A titanium water sensor, 48 mm across and up to 2 kg, rides on the back of an underwater glider, held by two supports 180 mm apart; 40 supports are needed a year. Each stands on an aluminium hull 220 mm across, with the sensor's axis 137 mm above the hull's, and uses two blind M5 threads in the hull, 14 mm either side of the centre plane. A strap closes over the sensor from above with two 2.9 mm tapping screws 61 mm apart, and in sea water the titanium must nowhere touch the hull.

Titanium touching aluminium in the sea would eat the hull, so the support itself is the insulator. PA12 does that without a coat that could wear through.

Only 3 mm separates sensor and hull at the centre. The block therefore has two hollows, one of 24 mm radius above and one of 110 mm below, and spreads to 70 mm wide for the strap's screws. Counterbores of 10.2 mm sink the heads of M5 button screws (ISO 7380, 2.75 mm high) about 0.8 mm below the sensor's bed, with about 3 mm of plastic under each. Socket cap screws mustn't go in here: their 5 mm heads would stand some 2 mm into the sensor and join the titanium to the hull.

The top stops 0.6 mm below the sensor's middle, so the strap pulls down on the sensor before it can meet the saddle. Holes of 2.3 mm let the tapping screws cut their own threads.

Printing from nylon powder gives both curves without a mould, which 40 a year wouldn't repay. A length of 18 mm is plenty for half of 2 kg.

The model, in OpenSCAD:

```openscad
// CTD saddle, the water sensor's support. The origin is on the sensor's axis, 137 mm above the hull's; y points up and z along the hull.

$fn = 96;

HULL_R = 110;
CTD_Z = 137;
CTD_R = 24;
SADDLE_W = 70;
SADDLE_L = 18;
STRAP_GAP = 0.6;
CLEARANCE = 5.5;  // ISO 273, M5
POINT = tan(31);  // height of a drill's point over its radius

SADDLE_SCREW_Y = 14;
SADDLE_SCREW_SEAT = HULL_R + 2.5 - CTD_Z;
SADDLE_HEAD_D = 10.2;
STRAP_SCREW_X = SADDLE_W / 2 - 4.5;
STRAP_HOLE_D = 2.3;
eps = 0.01;

// A hole down along -y from its mouth. depth: of the full diameter; lead clears a curved or sunken mouth.
module drill(d, depth, pointed = false, lead = 1) {
    r = d / 2;
    rotate([-90, 0, 0]) {
        translate([0, 0, -depth])
            cylinder(r = r, h = depth + lead);
        if (pointed)
            translate([0, 0, -depth - r * POINT])
                cylinder(r1 = 0, r2 = r, h = r * POINT + eps * POINT);
    }
}

module profile() {
    difference() {
        polygon([
            [SADDLE_W / 2, -STRAP_GAP],
            [-SADDLE_W / 2, -STRAP_GAP],
            [-SADDLE_W / 2, -13],
            [-24, -32],
            [24, -32],
            [SADDLE_W / 2, -13]
        ]);
        circle(CTD_R, $fn = 192);
        translate([0, -CTD_Z])
            circle(HULL_R, $fn = 480);
    }
}

module saddle() {
    difference() {
        linear_extrude(height = SADDLE_L, center = true)
            profile();

        for (s = [1, -1]) {
            // saddle screws, with room for their heads
            translate([s * SADDLE_SCREW_Y, SADDLE_SCREW_SEAT, 0])
                drill(CLEARANCE, 5.5);
            translate([s * SADDLE_SCREW_Y, 0, 0])
                drill(SADDLE_HEAD_D, -SADDLE_SCREW_SEAT);

            // strap screws
            translate([s * STRAP_SCREW_X, 5, 0])
                drill(STRAP_HOLE_D, 15, pointed = true);
        }
    }
}

saddle();
```
